- Carries the moving friction pad of an air-operated disc brake, and takes its force from two parallel levers.
- Datum: the line through the levers' mid-height, at the pad's centre.
- Levers: 8 mm thick, 22 mm high, inner faces 38.4 mm apart. Each has a 9 mm hole on the datum line for an M8 screw.
- Pad: 24 mm along the levers, 34 mm across them and 6 mm thick, bonded on. Its friction face lies 34.2 mm below the datum.
- Press force up to 5.5 kN. The disc drags the pad across the levers with up to 1.7 kN.
- The brake's frame begins 23 mm from the pad's centre, toward the levers' pivot.
- Brake dust and some damp; 120 a year.

Two screws shouldn't carry 5.5 kN in shear, so the levers press on the shoe directly. I mill it from S235 as an inverted T.

The neck is 18 mm wide, 38.4 mm across and 22 mm high. It fills the gap between the levers, and one M8 thread runs right through it for a screw from each side. The screws only hold the parts together.

Below the neck, the foot spreads to 54.4 mm, the full width over both levers. Their lower edges rest on two ledges, each 8 x 24 mm. The press force alone puts 5,500 / 384 = 14 MPa there. The drag tips the shoe, and with the ledges' middles 46.4 mm apart it adds 1,700 x 34.2 / 46.4 = 1,250 N to one of them. That ledge then bears (2,750 + 1,250) / 192 = 21 MPa, which soft steel takes without marking.

The foot is 17.2 mm thick. With the 11 mm of half lever above and the 6 mm pad below, that puts the friction face at 34.2 mm. It is 24 mm long like the pad, so it stays 11 mm clear of the frame. Zinc plating keeps rust off.

CAD program (CadQuery, mm):

```python
"""Brake shoe. Carries the upper pad. Its neck is screwed between the levers, which bear on its two ledges; z = 0 is the levers' axis."""

import cadquery as cq

LEAD_IN = 1
CAST_R = 3
JAW_BOSS = 38
PAD_L = 24
PAD_T = 6
FULCRUM_PLAY = 0.2
BRAKE_LEVER_H, BRAKE_LEVER_T, SOLE = 22, 8, 34.2  # the last from the levers' axis to the pad's face
SHOE_NECK = 18

LEVER_GAP = JAW_BOSS + 2 * FULCRUM_PLAY

sole = (
    cq.Workplane("XY", origin=(0, 0, PAD_T - SOLE))
    .rect(PAD_L, LEVER_GAP + 2 * BRAKE_LEVER_T)
    .extrude(SOLE - PAD_T - BRAKE_LEVER_H / 2)
    .edges("|Z")
    .fillet(CAST_R)
)
neck = (
    cq.Workplane("XY")
    .box(SHOE_NECK, LEVER_GAP, BRAKE_LEVER_H)
    .edges("|Z")
    .fillet(LEAD_IN)
    .cut(cq.Workplane("XZ").circle(8 / 2).extrude(LEVER_GAP / 2, both=True))
)

result = sole.union(neck)
```
